A two-blade carbon propeller of 36 inches sits on a drone's rotor hub, and this piece holds it down. It comes off whenever the aircraft goes into its trailer.

Datum: the hub's seat face on the rotor axis; y along the blades, mm.
- Propeller root: 35 wide in x, 32 long in y, 11 high.
- Hub: a bar of 62 × 25 with four M4 threads at (±24, ±6.5), and a 10 mm pilot through the root, 10 high.
- Loads: 450 N of lift and 19.3 N m of torque at 4,900 rpm, with vibration.
- The root must stay squeezed although root and clamp together may be 0.15 off in height.
- It must not upset the balance.

We need 100 a year.

Carbon must be squeezed, but not by four screws pulling without a stop. So the clamp is a bridge with two legs beside the root, and the legs end 0.2 mm above the hub when the bridge touches the carbon. The screws close that gap until the legs bear. If tolerances take 0.15 mm, 0.05 mm of squeeze is left.

At 3 N m an M4 pulls about 3 / (0.2 × 0.004) = 3.75 kN, and four of them bend the bridge down. If all of it bears on the root's edges, 6.5 mm inside the screws, that is 49 N m, or about 410 MPa across the 6 mm bridge at its eye. 7075-T6 yields at about 500.

The channel is 35.2 mm wide, 0.1 mm clear a side, so the legs back up friction against the torque. The whole piece is 60 × 26 mm and 17 mm high over the seat, the same on both sides of the axis for balance. Counterbores 4.2 mm deep sink the heads. It is milled in two set-ups, with a 6 mm eye in the middle.

CAD program (CadQuery, mm):

```python
"""Clamp. Straddles the propeller's root. The screws (3 N m) close the nip under its legs until their heels bear on the hub: the bridge then squeezes the root.
The origin is on the rotor axis, 90 below the hub's seat face."""

import cadquery as cq

CLEARANCE = {3: 3.4, 4: 4.5, 5: 5.5, 6: 6.6}
PROP_SEAT = 90
PROP_HUB = (35, 11)
CLAMP, CLAMP_NIP, CLAMP_EYE, CLAMP_SCREWS_AT = (60, 26, 17), 0.2, 6, [(x, y) for x in (-24, 24) for y in (-6.5, 6.5)]

CLAMP_SINK = (7.6, 4.2)

hub = cq.Workplane("XY", origin=(0, 0, PROP_SEAT)).box(
    PROP_HUB[0] + 0.2, 2 * CLAMP[1], PROP_HUB[1], centered=(True, True, False)
)

clamp = (
    cq.Workplane("XY", origin=(0, 0, PROP_SEAT + CLAMP_NIP))
    .rect(*CLAMP[:2])
    .extrude(CLAMP[2] - CLAMP_NIP)
    .edges("|Z")
    .fillet(4)
    .cut(hub)
    .faces(">Z")
    .workplane(origin=(0, 0, 0))
    .pushPoints(CLAMP_SCREWS_AT)
    .cboreHole(CLEARANCE[4], *CLAMP_SINK)
    .faces(">Z")
    .workplane(origin=(0, 0, 0))
    .hole(CLAMP_EYE)
)

result = clamp
```
